An energy chain lies on its side in the bed of a robot track and slides over the floor as the carriage moves, two shifts a day, in dust. It needs a smooth surface to run on. From the bed's middle, the chain's fixed run is centred on x = 25 mm and its moving run on x = -175; it is 50 mm wide, and its bend reaches y = 721 at most. The moving run also passes onto the surface from the low side, over its edge. The chain's fixed end is screwed through the surface at (-12, -78) and (-12, -58). More M5 threads are ready in the painted floor at (-110, -78), (-195, 752) and (35, 752). A beam stands at x = -225 and a tube at x = 55. One is needed per track, 100 a year.

A chain that rubs on paint soon wears it through to bare steel. I give it a separate sheet of 3 mm galvanised steel, which can be replaced without touching the welded floor. A plastic sheet would slide more easily, but spatter would burn into it.

The chain sweeps from x = -200 to 50 and up to y = 721. The sheet covers x = -210 to 50 and y = -90 to 765, which leaves 5 mm to the tube on one side and 15 mm to the beam on the other.

No screw head may stand in the chain's way. Two holes lie beyond the bend's furthest reach, and one lies between the two runs. The other two are under the chain's fixed end, which clamps the sheet as well. All five are 6.6 mm for M5 screws, to allow for the position of the floor's threads.

The sheet is laser-cut flat, with 10 mm corners. Its top edge is chamfered by 0.5 mm, because the chain crosses it.

CAD program (CadQuery, mm):

```python
"""Glide sheet."""

import cadquery as cq

CLEAR = {3: 3.4, 4: 4.5, 5: 5.5, 6: 6.6, 8: 9, 10: 11, 12: 13.5, 20: 24}
EDGE_BREAK = 0.5  # on the cut edges of plates and sheets, for hands, cables and paint
SHEET_T = 3
CHAIN_PITCH = 56
CHAIN_X = 25
CHAIN_Y = -25
CHAIN_EAR = 37
FIXED_HOLES = (3, 23)
GLIDE_X, GLIDE_Y, GLIDE_R = (-210, 50), (-90, 765), 10  # the sheet's reach in x and in y, and its corner radius; before the sheet, the chain's moving run hangs clear of the floor
GLIDE_TAPS = [(-110, -78), (-195, 752), (35, 752)]
CHAIN_TAPS = [(CHAIN_X - CHAIN_EAR, CHAIN_Y - CHAIN_PITCH + y) for y in FIXED_HOLES]

sheet = (
    cq.Workplane("XY")
    .center(sum(GLIDE_X) / 2, sum(GLIDE_Y) / 2)
    .rect(GLIDE_X[1] - GLIDE_X[0], GLIDE_Y[1] - GLIDE_Y[0])
    .extrude(SHEET_T)
    .edges("|Z")
    .fillet(GLIDE_R)
    .faces(">Z")
    .edges()
    .chamfer(EDGE_BREAK)
    .faces(">Z")
    .workplane(origin=(0, 0, 0))
    .pushPoints(GLIDE_TAPS + CHAIN_TAPS)
    .hole(CLEAR[6])
)

result = sheet
```
